Grip pad for the top of an excavator pedal actuator, where oily, muddy boots step with up to 1,000 N. It will be bonded into a recess in a nylon lid and must end flush with the lid's arch, radius 125 mm. The recess is 4.5 mm deep.

Nominal outline, as mm from the middle / degrees on the arch from upright, rear positive / corner radius:
0/2/12, 22/0.7/40, 57.5/2.1/1.5, 57.5/-1.4/2, 45/-6.5/5, 43.7/-13/40, 43.7/-27/40, 45.3/-34/5, 57.5/-37.8/2, 57.5/-41/1.5, 22/-42.4/40, 0/-40.8/12; mirrored about the middle.

The recess is 0.4 mm larger all round, and its walls stand square to the arch at -19.5 degrees. One pad must serve left and right lids. 200 a year.

Oil rules out natural rubber, so this is nitrile of 70 Shore A. It is compression moulded: one simple tool covers all 200, as the pad is symmetric about its middle.

The pad follows the given outline 0.4 mm inside it. That leaves 0.8 mm to the recess wall, for the rubber's spread and the glue. It is 4.5 mm thick, with the underside on a 120.5 mm radius.

Five wavy grooves run across the direction in which a boot slips. They are 4.6 mm wide at the top, 0.8 mm at the floor and 1.5 mm deep, so the sloping sides leave the mould easily and mud doesn't lock in. A split, 0.9 mm wide and 1.9 mm deep, divides the rows into twelve pads. At least 2.6 mm of rubber stays beneath it, so the piece holds together when it is laid into the glue.

CAD program (build123d, mm):

```python
"""Tread. y points to the rear and z up; the pad's middle lies at x = 133, and the arch's axis runs along x at y = 35, z = -17.5."""

import math
from build123d import *

POD_X0, POD_X1 = 68, 198
POD_MID = (POD_X0 + POD_X1) / 2
ARCH_Y, ARCH_Z, ARCH_R = 35, -17.5, 125
TREAD_LEAN, TREAD_T, TREAD_GAP = -19.5, 4.5, 0.8
TREAD_EDGE = [(0, 2, 12), (22, 0.7, 40), (57.5, 2.1, 1.5), (57.5, -1.4, 2), (45, -6.5, 5), (43.7, -13, 40), (43.7, -27, 40),
              (45.3, -34, 5), (57.5, -37.8, 2), (57.5, -41, 1.5), (22, -42.4, 40), (0, -40.8, 12)]  # with each corner's radius
GROOVE_FIRST, GROOVE_STEP, GROOVES = -4.6, -7.35, 5
GROOVE_WAVE = [(0, 0), (22, -2.6), (46, -0.2), (62, 0.8)]  # mm off the straight
GROOVE_W, GROOVE_FLOOR, GROOVE_DEEP = 4.6, 0.8, 1.5
SPLIT_W, SPLIT_DEEP = 0.9, 1.9


def polar(r, degrees):
    return r * math.cos(math.radians(degrees)), r * math.sin(math.radians(degrees))


def arch(angle, r=ARCH_R):
    """(y, z) on the arched top."""
    return ARCH_Y + r * math.sin(math.radians(angle)), ARCH_Z + r * math.cos(math.radians(angle))


def on_arch(angle, x=POD_MID):
    """The plane that touches the arch at this angle, its y to the rear."""
    return Plane((x, *arch(angle)), x_dir=(1, 0, 0), z_dir=(0, *polar(1, 90 - angle)))


def under_arch(depth):
    """All that lies deeper than this under the arch."""
    return Solid.make_cylinder(ARCH_R - depth, POD_X1, Plane((POD_X0 / 2, ARCH_Y, ARCH_Z), x_dir=(0, 0, -1), z_dir=(1, 0, 0)))


def tread_edge(grow):
    """The tread's outline, on the plane that touches its middle."""
    half = [(u, ARCH_R * math.sin(math.radians(a - TREAD_LEAN)), r) for u, a, r in TREAD_EDGE]
    corners = half[::-1] + [(-u, v, r) for u, v, r in half[1:-1]]
    with BuildSketch(on_arch(TREAD_LEAN), mode=Mode.PRIVATE) as edge:
        Polygon(*[(u, v) for u, v, _ in corners], align=None)
        for u, v, radius in corners:
            fillet(edge.vertices().sort_by_distance((u, v, 0))[0], radius)
        offset(amount=grow)
    return edge.sketch


def tread_blank(grow):
    """The layer of the arch that the tread fills."""
    with BuildPart(mode=Mode.PRIVATE) as blank:
        extrude(tread_edge(grow), amount=20, both=True)
        add(under_arch(TREAD_T), mode=Mode.SUBTRACT)
    return blank.part


def wave(width):
    """The outline of one wavy groove across the tread."""
    line = [(-u, v) for u, v in GROOVE_WAVE[:0:-1]] + GROOVE_WAVE
    with BuildSketch(mode=Mode.PRIVATE) as band:
        with BuildLine():
            front, rear = (Spline(*[(u, v + side * width / 2) for u, v in line]) for side in (-1, 1))
            Line(front @ 0, rear @ 0)
            Line(front @ 1, rear @ 1)
        make_face()
    return band.sketch


with BuildPart() as tread:
    add(tread_blank(-TREAD_GAP / 2))
    add(under_arch(0), mode=Mode.INTERSECT)
    for k in range(GROOVES):
        plane = on_arch(GROOVE_FIRST + k * GROOVE_STEP)
        loft([plane.offset(-GROOVE_DEEP) * wave(GROOVE_FLOOR), plane.offset(GROOVE_DEEP) * wave(2 * GROOVE_W - GROOVE_FLOOR)], ruled=True, mode=Mode.SUBTRACT)
    slice_ = Solid.make_box(SPLIT_W, 2 * ARCH_R, ARCH_R, Plane((POD_MID - SPLIT_W / 2, -ARCH_R, 0)))
    add(slice_ - under_arch(SPLIT_DEEP), mode=Mode.SUBTRACT)

result = tread.part
```
